This housing turns on a gimbal's pan motor and carries its folding arm; 100,000 a year, outdoors. Datum: pan axis at the handle's top; x away from the hinge, mm.
- Rotor: 30.5 across at most; 19 land at z 10.7, three M1.6 holes on radius 7.6 starting at x, clocking hole 2 at x -7.6, shaft head 7.6 x 0.7.
- Handle lip: radius 17.05 to z 2.3; 24.6 degree stop lug to z 5.1, at -x in mid-travel. Travel 310 degrees.
- Hinge pin: 6, level, x -34, z 23.2.
- Arm tongue: 17.2 wide, 5.8 below and 7 above the pin; swings 126 degrees from level and needs both stops.
- Outside one cheek: disc springs 12.5 x 1.72, pressing inward with 130 N; cam 1.15 thick, anchored by a 3.68 hole 11 from the pin; then the pin's head, 13.2 x 0.95. Outside the other: the pin's washer, 8 x 0.8, and screw head, 5 x 2.1.
- Lid 33.8 x 1.2, with a 17 wide tail over the slot to x -29.3, snapped; oval caps 17 x 29.
- Four cables, laid from above.
- Moments: 0.45 N m at rotor, 0.38 at pin.

Thin cheeks and a thin floor must hold the arm's angle, so I choose PA6-GF30. It is moulded along the pan axis, with two slides for the cheek pockets and pin holes.

A 1.5 mm floor lies on the rotor. Below it is the motor's room with the stop lug; above it, an open room for the cables, closed by the lid. A tapered peg finds the rotor's clocking hole.

The lug rises at 55 degrees to the hinge and is 28 mm wide, which leaves cheeks on both sides of a 17.4 mm slot. Under the springs the cheek is only 1.3 mm thick. It can be, because the springs press it against the tongue. A 3.6 mm peg in that pocket anchors the cam.

The folded arm rests on the housing's top face, and the open arm bears on the sloping end of the slot, so both stops are moulded in. The pin holes have 0.2 mm of play for free turning.

The part in CadQuery (millimetres):

```python
"""Pan housing. z is measured from the handle's foot, 124 mm below the brief's datum."""

import math
import cadquery as cq

HINGE_X, HINGE_Z = -34, 147.2           # folding hinge, from the pan axis and the foot
OPEN = 126                              # from folded to open
SKEW = 17                               # the clocking peg tapers by SKEW + 1 degrees a side
PAN_RANGE = 310
PAN_STOP = (360 - PAN_RANGE) / 2 - 0.4  # angle of the stop lug
R = 18.8                                # handle and all three drums
GAP = 1                                 # running gap of each motor
LIP_IN = 15.8
LIP_DEEP = 1.3
BORE = 17.35                            # drum round a lip
WALL, FLOOR, COVER = 1.7, 1.5, 1.2
DRAFT, RIB_DRAFT = 0.6, 0.9
SEAM = 0.1                              # round an inlaid cover
SOFT_R = 0.7                            # of edges that the hand meets
SNAP_W = 5
SNAP_T = 1.05
SNAP_BARB = 0.5
SNAP_PLAY = 0.1
SHAFT_HEAD_D = 7.6
MOTOR_H = 12.7
LAND_D = 19
SCREW_R = 7.6
SCREW_HOLE = 2
REGISTER, REGISTER_PLAY = 0.5, 0.15     # recess that centres a base or a bell
CLOCK_D, CLOCK_X = 2, -SCREW_R          # hole in the bell for the peg of its floor
PAN_MOTOR_Z = 122
HANDLE_H = 124
PAN_Z0, PAN_Z1 = HANDLE_H + GAP, 141.4
LUG_R, LUG_HALF, LUG_ANGLE, LUG_BLEND, HEEL_R, THROAT_R = 10.3, 14, 55, 15, 11.5, 4
FORK_HALF = 8.7
LID_R = 16.9
CAP_R = 8.5
CAP_LENGTH = 12
CAP_SEAT = 13.1
LID_SNAP_Y, LID_CATCH = 15.8, 135.4
CAM_FLOOR = 10
SCREW_FLOOR = 11
CHEEK_POCKET_R = 7.3
PIN_D = 6
CAM_T = 1.15
CAM_PEG = 11
CAM_PEG_D = 3.6
DISC_FITTED = 1.72
PIN_PLAY = 0.2
ARM_TOP = 7


def sin(degrees):
    return math.sin(math.radians(degrees))


def cos(degrees):
    return math.cos(math.radians(degrees))


def tan(degrees):
    return math.tan(math.radians(degrees))


def up(z, x=0, y=0):
    return cq.Plane((x, y, z), (1, 0, 0), (0, 0, 1))


def down(z, x=0, y=0):
    return cq.Plane((x, y, z), (1, 0, 0), (0, 0, -1))


def oblong(plane, x0, x1, y0, y1):
    return plane.moveTo((x0 + x1) / 2, (y0 + y1) / 2).rect(x1 - x0, y1 - y0)


def sector(plane, r0, r1, middle, angle):
    at = lambda r, share: (r * cos(middle + share * angle), r * sin(middle + share * angle))
    return (
        plane.moveTo(*at(r0, -0.5))
        .lineTo(*at(r1, -0.5))
        .threePointArc(at(r1, 0), at(r1, 0.5))
        .lineTo(*at(r0, 0.5))
        .threePointArc(at(r0, 0), at(r0, -0.5))
        .close()
    )


def keyhole(plane, r, half, blend, end):
    """A circle that blends into a strip toward -x."""
    x, y = -math.sqrt((r + blend) ** 2 - (half + blend) ** 2), half + blend
    slope = math.degrees(math.atan2(y, -x))
    middle = (x + blend * cos(45 + slope / 2), y - blend * sin(45 + slope / 2))
    touch = (-r * cos(slope), r * sin(slope))
    return (
        plane.moveTo(end, half)
        .lineTo(x, half)
        .threePointArc(middle, touch)
        .threePointArc((r, 0), (touch[0], -touch[1]))
        .threePointArc((middle[0], -middle[1]), (x, -half))
        .lineTo(end, -half)
        .close()
    )


def keyhole_pad(r, half, blend, end, place, depth, draft):
    less = depth * tan(draft)
    foot = keyhole(cq.Workplane(place), r, half, blend, end)
    return keyhole(foot.workplane(offset=depth), r - less, half - less, blend + less, end).loft(ruled=True)


def post(d, place, depth, draft=DRAFT):
    """A round cone that narrows by the draft."""
    return cq.Solid.makeCone(d / 2, d / 2 - depth * tan(draft), depth, place.origin, place.zDir)


def arc_lug(r0, r1, middle, angle, place, height):
    """A drafted stop that stands on a ring."""
    less = height * tan(RIB_DRAFT)
    foot = sector(cq.Workplane(place), r0, r1, middle, angle)
    return sector(
        foot.workplane(offset=height), r0 + less, r1 - less, middle, angle - 2 * math.degrees(less / r0)
    ).loft(ruled=True)


def snap_window(place):
    """For a snap leg of the lid; place is at the ledge that its barb hooks under."""
    half = SNAP_W / 2 + 0.2
    leg = oblong(
        cq.Workplane(place).workplane(offset=-1), -half, half, -SNAP_T - SNAP_BARB - 0.1, SNAP_PLAY
    ).extrude(2.5)
    barb = oblong(cq.Workplane(place), -half, half, 0, SNAP_BARB + 0.25).extrude(1.5)
    return leg.union(barb)


def lug_line(offset, z):
    """The point at height z on a line parallel to the lug's axis."""
    return HINGE_X + offset / sin(LUG_ANGLE) + (HINGE_Z - z) / tan(LUG_ANGLE), z


def lug_profile():
    """The side view of drum and lug, as a prism across the part."""
    rim = lambda angle: (HINGE_X + LUG_R * cos(angle), HINGE_Z + LUG_R * sin(angle))
    throat, heel = lug_line(LUG_R, PAN_Z1), lug_line(-LUG_R, PAN_Z0)
    return (
        cq.Workplane("XZ", origin=(0, 25, 0))
        .moveTo(R + 2, PAN_Z0)
        .lineTo(R + 2, PAN_Z1)
        .lineTo(*throat)
        .lineTo(*rim(90 - LUG_ANGLE))
        .threePointArc(rim(180 - LUG_ANGLE), rim(270 - LUG_ANGLE))
        .lineTo(*heel)
        .close()
        .extrude(50)
        .edges(cq.selectors.NearestToPointSelector((throat[0], 0, throat[1])))
        .fillet(THROAT_R)
        .edges(cq.selectors.NearestToPointSelector((heel[0], 0, heel[1])))
        .fillet(HEEL_R)
    )


def cheek(side, y):
    """A plane on a cheek of the fork that faces outward, with its y running down the lug."""
    return cq.Plane(
        (HINGE_X, side * y, HINGE_Z), (side * sin(LUG_ANGLE), 0, side * cos(LUG_ANGLE)), (0, side, 0)
    )


def oval(plane, r):
    return plane.slot2D(CAP_LENGTH + 2 * r, 2 * r, 90)


def make_fork(floor):
    depth = HINGE_Z + 12 - PAN_Z0 - WALL
    half, less = FORK_HALF + 0.12, depth * tan(0.5)
    top = oblong(cq.Workplane(down(HINGE_Z + 12)), -60, -5, -half, half)
    fork = oblong(
        top.workplane(offset=depth), -60 + less, -5 - less, -half + less, half - less
    ).loft(ruled=True)

    # the open arm bears here
    arm = cq.Plane((HINGE_X, 0, HINGE_Z), (cos(OPEN), 0, sin(OPEN)), (-sin(OPEN), 0, cos(OPEN)))
    fork = fork.cut(oblong(cq.Workplane(arm).workplane(offset=ARM_TOP), -60, 40, -20, 20).extrude(30))

    heel = (
        cq.Workplane("XZ", origin=(0, 20, 0))
        .polyline([
            (-60, PAN_Z0),
            (lug_line(-LUG_R, PAN_Z0)[0] + 9, PAN_Z0 + WALL - 0.2),
            (-60, PAN_Z0 + 22),
        ])
        .close()
        .extrude(40)
    )
    return fork.cut(heel).cut(post(2 * R + 0.3, up(PAN_Z0), floor + FLOOR - PAN_Z0))


def make_pan_housing():
    floor = PAN_MOTOR_Z + MOTOR_H
    part = keyhole_pad(R, LUG_HALF, LUG_BLEND, HINGE_X - LUG_R - 3, up(PAN_Z0), 34, DRAFT)
    part = part.intersect(lug_profile())
    rim = cq.selectors.BoxSelector((-15, -R - 1, PAN_Z1 - 0.01), (R + 1, R + 1, PAN_Z1 + 0.01))
    part = part.edges(rim).fillet(SOFT_R)

    # motor room below the floor, harness room above it
    part = part.cut(post(2 * BORE, up(PAN_Z0), floor - REGISTER - PAN_Z0))
    part = part.union(
        arc_lug(LIP_IN, BORE + 0.3, 0, PAN_STOP, down(floor), floor - PAN_Z0 - LIP_DEEP - 0.4)
    )
    part = part.cut(post(2 * LID_R - 1.4, down(PAN_Z1), PAN_Z1 - floor - FLOOR, 1))
    part = part.cut(cq.Workplane(down(PAN_Z1 + 3)).circle(LID_R + SEAM).extrude(COVER + 3))

    # register, centre hole and three screw holes for the bell
    part = part.cut(post(LAND_D + REGISTER_PLAY, down(floor), REGISTER + 0.2, -8))
    part = part.cut(cq.Workplane(up(floor)).circle((SHAFT_HEAD_D + 0.6) / 2).extrude(FLOOR))
    part = part.cut(
        cq.Workplane(up(floor)).polarArray(SCREW_R, 0, 360, 3).circle(SCREW_HOLE / 2).extrude(FLOOR)
    )
    # a tapered peg finds the bell's fourth hole while the shaft is held by its nut
    part = part.union(cq.Workplane(obj=post(CLOCK_D - 0.1, down(floor, CLOCK_X), 1.2, SKEW + 1)))

    window = snap_window(down(LID_CATCH, 0, -LID_SNAP_Y))
    for turn in (0, 180):
        part = part.cut(window.rotate((0, 0, 0), (0, 0, 1), turn))

    part = part.cut(make_fork(floor))

    for side, deep in ((1, CAM_FLOOR), (-1, SCREW_FLOOR)):
        seat = cq.Workplane(cheek(side, CAP_SEAT)).center(0, CAP_LENGTH / 2)
        part = part.cut(oval(seat, CAP_R + 0.05).extrude(6))
        foot = oval(cq.Workplane(cheek(side, deep)).center(0, CAP_LENGTH / 2), CHEEK_POCKET_R)
        part = part.cut(oval(foot.workplane(offset=4), CHEEK_POCKET_R + 4 * tan(1)).loft(ruled=True))

    part = part.cut(
        cq.Workplane("XZ", origin=(HINGE_X, LUG_HALF, HINGE_Z))
        .circle((PIN_D + PIN_PLAY) / 2)
        .extrude(2 * LUG_HALF)
    )
    part = part.union(
        cq.Workplane(cheek(1, CAM_FLOOR))
        .moveTo(0, CAM_PEG)
        .circle(CAM_PEG_D / 2)
        .extrude(DISC_FITTED + CAM_T + 0.1)
    )

    # mark for folding
    mark = cq.Workplane("YZ", origin=(R - 0.6, 0, PAN_Z0 + 0.15)).center(0, 1.25).slot2D(2.7, 1.4, 90)
    return part.union(mark.extrude(0.85))


result = make_pan_housing()
```
